What is wanted is a neat cover for the steel plate that joins a monitor's head to its stand. Heights are from the head's rear surface, positions from the centre of the plate, which is 114 mm square and 2.5 mm thick. Four M4 screws in a 100 mm square pass through cover and plate; their heads are 8 mm across and 3.1 mm high and press on steel spacers, 7 mm across and 2 mm high, that stand on the plate. The hinge comes through the middle: it reaches 42.5 mm from the centre up to 5.5 mm height, and 39 mm above that. A disc 92 mm across, with its underside at 8.5 mm, stays still while plate and cover turn 90 degrees below it. No load but handling; 60,000 a year.

The still disc sets the height: at 8 mm the cover passes 0.5 mm under it. An 82 mm opening clears the hinge, and the disc still hides its edge by 5 mm. The shell is moulded in ABS, 120 mm square with 2 mm walls, so it goes round the plate with 1 mm to spare. Its hollow is 6 mm high and clears the hinge's wider part by 0.5 mm. Each screw sits in a well 9.4 mm across and 3.5 mm deep, which sinks the head 0.4 mm below the face. The well's floor is 2 mm thick, like the spacer, which stands in a 7.1 mm hole in it. The steel takes the screw's clamp, so the plastic can't creep and loosen the head; the screw's rim only keeps the cover down.

CAD program (CadQuery, mm):

```python
"""Mount cover."""

import cadquery as cq

WALL, DRAFT = 2, 1


def pair(x, y):
    return [(-x, y), (x, y)]


VESA = 100
VESA_HOLES = pair(VESA / 2, VESA / 2) + pair(VESA / 2, -VESA / 2)
SPACER = (7, 4.3, WALL)
MOUNT = 120
MOUNT_H = 8
STEEL = 2.5
DISC_D = 92


def block(w, h, r, height, draft=0):
    """Rounded rectangular pad or pocket from z = 0, narrowing upward."""
    outline = cq.Sketch().rect(w, h).vertices().fillet(r)
    return cq.Workplane("XY").placeSketch(outline).extrude(height, taper=draft)


def post(d, z0, z1, draft=0, at=((0, 0),)):
    """Round bosses or holes from z0 down to z1, narrowing toward z1."""
    return (
        cq.Workplane(cq.Plane(origin=(0, 0, z0), xDir=(1, 0, 0), normal=(0, 0, -1)))
        .pushPoints(at)
        .circle(d / 2)
        .extrude(z0 - z1, taper=draft)
    )


cover = (
    block(MOUNT, MOUNT, 4, MOUNT_H, DRAFT)
    .faces(">Z")
    .edges()
    .fillet(1)
    .cut(block(MOUNT - 2 * WALL, MOUNT - 2 * WALL, 2, MOUNT_H - WALL, DRAFT))
    .union(post(12.5, MOUNT_H - WALL, STEEL, DRAFT, VESA_HOLES))
    .cut(post(9.4, MOUNT_H, STEEL + WALL, DRAFT, VESA_HOLES))
    .cut(post(SPACER[0] + 0.1, MOUNT_H, 0, at=VESA_HOLES))  # steel spacers take the screws' clamp
    .cut(post(DISC_D - 10, MOUNT_H, 0))
)

result = cover
```
